A drone's camera ball tilts between two cheeks of a yoke, driven on one side and carried on the other by this part. Measured inward from the outer face of its cheek: the cheek is a ring, 54 mm outside and 36 mm inside, 10 mm thick, with three 1.9 mm pilot holes on a 44 mm circle. The ball's flat starts at 12.5 mm and holds a 15 × 24 × 5 mm bearing flush with it, bonded into a 24.3 mm seat while the axle centres it. A 1.6 mm cable comes along the yoke and passes the ring through a slot, 4 mm wide and between 6.5 and 10 mm from the outer face, a quarter turn anticlockwise from one pilot hole as seen from outside. It must enter the ball on the tilt axis, where it twists through 140°; a silicone sleeve, 4 mm outside, 3 mm inside and 4.5 mm long, guards it where it enters the axle. The ball weighs about 0.35 kg, so at 3.8 g this side carries under 7 N. It hangs in the open air; 40 are made a year.

The load is tiny; what matters is that the bearing runs true and the cable gets through its middle. Axle and cap are therefore one turned piece in 6061-T6, with the bearing seat concentric to the rim. The rim does not centre the cap in the cheek, and the 2.4 mm screw holes leave it 0.1 mm of play each way. The bearing is therefore bonded into the ball with this axle screwed in place, and the 0.15 mm gap round it takes up the error.

The cap is 54 mm across and 3.5 mm thick, and covers the cheek. Three 2.2 mm screws hold it, their heads sunk in counterbores 1.8 mm deep.

The axle is 17 mm across up to the ball's face, where it steps down to a 15 mm seat, 5 mm long. The shoulder sets the inner ring's position and stays clear of the outer ring.

An 8 mm bore, open toward the ball, gives the 1.6 mm cable room to twist. The cable enters through a 4 mm cross hole 8 mm below the cheek's face, inside the hollow cheek; the hole faces the slot and takes the sleeve. The bore stops 3 mm short of that face, so no rain gets in through the cap's outer face. It still can from the ball's side: the hollow cheek is open to the 2.5 mm gap beside the ball, and the sleeve leaves 0.7 mm round the cable. The sleeve must therefore be filled round the cable with soft neutral-cure silicone, and the bearing must be one with rubber seals (2RS).

The part in build123d (millimetres):

```python
"""Axle cap. z = 0 is the cheek's outer face and z points outward, so depths into the cheek are negative."""

import math
from build123d import *

BALL_FLAT = 47.5
CHEEK = (50, 60)
CHEEK_R = 27
CAP_T = 3.5
CAP_PCD = 44
MIN = (Align.CENTER, Align.CENTER, Align.MIN)
SUB = Mode.SUBTRACT


def ring(pcd, count, first=0):
    return [(pcd / 2 * math.cos(math.radians(first + 360 * k / count)), pcd / 2 * math.sin(math.radians(first + 360 * k / count))) for k in range(count)]


def turned(*profile):
    """A solid of revolution about z from its (radius, z) outline."""
    with BuildPart() as part:
        with BuildSketch(Plane.XZ):
            Polygon(*profile, align=None)
        revolve(axis=Axis.Z)
    return part.part


def facing(at, way, x=None):
    return (Plane(at, x_dir=x, z_dir=way) if x else Plane(at, z_dir=way)).location


X = Vector(1, 0, 0)
CAP_BOLTS = ring(CAP_PCD, 3, 90)
BEARING = (15, 24, 5)  # 6802
STUB_IN = CHEEK[1] - BALL_FLAT
CAP_RIM = [(CHEEK_R, 0), (CHEEK_R, 1.5), (CHEEK_R - 2, CAP_T), (0, CAP_T)]
AXLE_CAP = [(0, -3), (4, -3), (4, -STUB_IN - BEARING[2]), (7, -STUB_IN - BEARING[2]), (BEARING[0] / 2, -STUB_IN - BEARING[2] + 0.5), (BEARING[0] / 2, -STUB_IN), (8.5, -STUB_IN), (8.5, 0), *CAP_RIM]
CAP_BORE = 1.8


def cheek_cap(profile):
    with BuildPart() as cap:
        add(turned(*profile))
        with Locations(*[(x, y, CAP_T) for x, y in CAP_BOLTS]):
            CounterBoreHole(2.4 / 2, 4.5 / 2, CAP_BORE, CAP_T)
    return cap.part


AXLE_HOLE = -STUB_IN + 4.5

with BuildPart() as cap:
    add(cheek_cap(AXLE_CAP))
    with Locations(facing((0, 0, AXLE_HOLE), -X)):
        Cylinder(2, 10, align=MIN, mode=SUB)  # the cameras' cable enters the hollow axle

result = cap.part
```
